A fabric bellows round a lift is held at its foot by a cloth collar, 0.8 mm thick, that lies against a steel ledge on each long side. This part presses the collar to the ledge along its length. The ledge is a tube 984 mm long and 20 mm high, with a 3 mm wall and outer corners rounded to 6 mm, and has M5 threads at mid-height: one at its middle and one 450 mm to each side. The collar has matching holes. The cloth pulls up and inward with a few newtons each time the lift moves, in a dry hall. Eighty are made in a year.

Three screws have to hold almost a metre of cloth, so the part must be stiff between them. A flat bar of S235, 18 x 5 mm, does this and needs only sawing and drilling. Its width stays 1 mm inside the ledge at top and bottom. The ledge's rounded corners leave the middle 8 mm of its height flat, and there the bar presses the cloth against steel; for a few newtons that band is wide enough, and the screws pass through the cloth as well. It is 930 mm long, 15 mm past each outer screw, which holds the collar's ends down as well.

The holes are 5.5 mm, because the threads are in the ledge. Bar, cloth and ledge wall add up to 8.8 mm, so a 10 mm screw reaches through. Zinc plating keeps rust off the fabric.

The model, in CadQuery:

```python
"""Bottom strip."""

import cadquery as cq

STRIP_W = 18
STRIP_T = 5
LOW_SCREWS = (-450, 0, 450)
STRIP_END = 15
CLEAR = {3: 3.4, 4: 4.5, 5: 5.5, 6: 6.6, 8: 9, 10: 11}

places = LOW_SCREWS
hole = CLEAR[5]

strip = (
    cq.Workplane("XY")
    .box(2 * (places[-1] + STRIP_END), STRIP_W, STRIP_T, centered=(True, True, False))
    .pushPoints([(x, 0) for x in places])
    .circle(hole / 2)
    .cutThruAll()
)

result = strip
```
